We need a hand-tightened ring to hold a spray gun's air cap on its body. The datum is the cap's flat shoulder; distances run back from it.

The cap has a 15.6 mm neck in front of the shoulder. The shoulder is flat out to 18.6 mm, then slopes to 24 mm at 1.9. A locating pin on the cap reaches 13.2 mm from the axis at 4.15. The body has a 26 mm rim from 3.0, an M28 x 1 male thread from 7.5 to 12.5 and a shoulder at 14.5.

Air behind the cap pushes forward with up to 271 N. The ring must clamp the cap, never the body. It comes off at each cleaning and is slackened to turn the cap. The spray leaves in front, with solvent mist about. Neighbouring guns limit the diameter to 40 mm. Make 1,200 a year.

Clamping the cap alone sets the length. The ring starts 1.5 mm ahead of the cap's shoulder and ends 12.9 mm behind it, 1.6 mm short of the body.

Its 16 mm opening clears the neck by 0.2 mm a side. The lip bears on the shoulder from 16 to 18.6 mm, an area of 71 mm². Tightened by hand to about 500 N, well above the air's 271 N, it bears with only 7 MPa. Bending is the harder test: with a lever of 4.85 mm from the lip to the thread's bore, 500 N puts at most 130 MPa into the 1.15 mm cone, under half of 6061-T6's yield of about 275 MPa. Anodised 6061-T6 is ample and light.

The ring is knurled, bored and threaded from the rear in one chucking, then its cone is turned. A 2 mm relief, 28.4 mm across, lets the threading tool run out, and all 5 mm of the body's thread engages.

Outside, a cone at 30° to the front face falls from 32.5 mm to 18.4 mm and keeps the front clear of the spray. The inside follows the same angle, leaving a wall of about 1.15 mm and clearing the cap's sloping flange.

The outside is knurled for grip. At a friction of 0.15, 500 N takes about 1.9 N m, more than gloved or solvent-wet fingers can be relied on to give a smooth 32.5 mm ring. So the straight 10 mm behind the cone has a straight knurl of 1 mm pitch, cut 0.4 mm deep, which leaves 1.65 mm of wall over the relief.

The part in FreeCAD (millimetres):

```python
"""Retaining ring.

x runs back from the ring's front face; the cap's shoulder, the brief's datum, is at x = 1.5 (LIP_X).
TIP_X (the nozzle's tip) and RING_X (the ring's front face) are measured from the body's shoulder, CAP_SHOULDER_X from the tip.
"""

from math import radians, tan
import FreeCAD as App
import Part
from FreeCAD import Vector


def slope(degrees):
    return tan(radians(degrees))


TIP_X = -19
RING_X = -16
CAP_SHOULDER_X = 4.5
RING_D, RING_FACE_D, RING_OPENING, RING_L, RING_ANGLE = 32.5, 18.4, 16, 14.4, 30
LIP_X, LIP_D = CAP_SHOULDER_X + TIP_X - RING_X, 19
RELIEF_START, RELIEF_WIDTH, RELIEF_ROOT = 5.5, 2, 28.4
THREAD_D, THREAD_PITCH = 28, 1
THREAD_START = RELIEF_START + RELIEF_WIDTH
THREAD_MINOR = THREAD_D - THREAD_PITCH
EDGE_CHAMFER = 0.3
KNURL_TEETH, KNURL_DEPTH = 102, 0.4  # a straight knurl, of 1 mm pitch round RING_D
MOUTH_D = THREAD_MINOR + 2 * 0.7  # the thread's lead-in chamfer starts from the minor diameter

# Half section as (x, diameter): along the outside to the rear, back through the bore
RING = [
    (0, RING_FACE_D),
    ((RING_D - RING_FACE_D) / 2 * slope(RING_ANGLE), RING_D),
    (RING_L - EDGE_CHAMFER, RING_D),
    (RING_L, RING_D - 2 * EDGE_CHAMFER),
    (RING_L, MOUTH_D),
    (RING_L - (MOUTH_D - THREAD_D) / 2, THREAD_D),
    (THREAD_START, THREAD_D),
    (THREAD_START, RELIEF_ROOT),
    (RELIEF_START, RELIEF_ROOT),
    (RELIEF_START, THREAD_MINOR),
    (LIP_X + (THREAD_MINOR - LIP_D) / 2 * slope(RING_ANGLE), THREAD_MINOR),
    (LIP_X, LIP_D),
    (LIP_X, RING_OPENING),
    (EDGE_CHAMFER, RING_OPENING),
    (0, RING_OPENING + 2 * EDGE_CHAMFER),
]

ORIGIN = Vector(0, 0, 0)
X_AXIS = Vector(1, 0, 0)

# Square bars set on edge round the outside: their inner halves cut the knurl's 90 degree grooves
corners = [
    Vector(0, RING_D / 2 + KNURL_DEPTH, 0),
    Vector(0, RING_D / 2, KNURL_DEPTH),
    Vector(0, RING_D / 2 - KNURL_DEPTH, 0),
    Vector(0, RING_D / 2, -KNURL_DEPTH),
]
bar = Part.Face(Part.makePolygon(corners + corners[:1])).extrude(Vector(RING_L + 1, 0, 0))
knurl = Part.makeCompound(
    [bar.rotated(ORIGIN, X_AXIS, (i + 0.5) * 360 / KNURL_TEETH) for i in range(KNURL_TEETH)]
)

# Turned by half a tooth, so that the seam of the revolved faces lies in a groove and splits no tooth
points = [Vector(x, d / 2, 0) for x, d in RING]
section = Part.Face(Part.makePolygon(points + points[:1]))
ring = section.rotated(ORIGIN, X_AXIS, 180 / KNURL_TEETH).revolve(ORIGIN, X_AXIS, 360)

result = ring.cut(knurl)
Part.show(result)
```
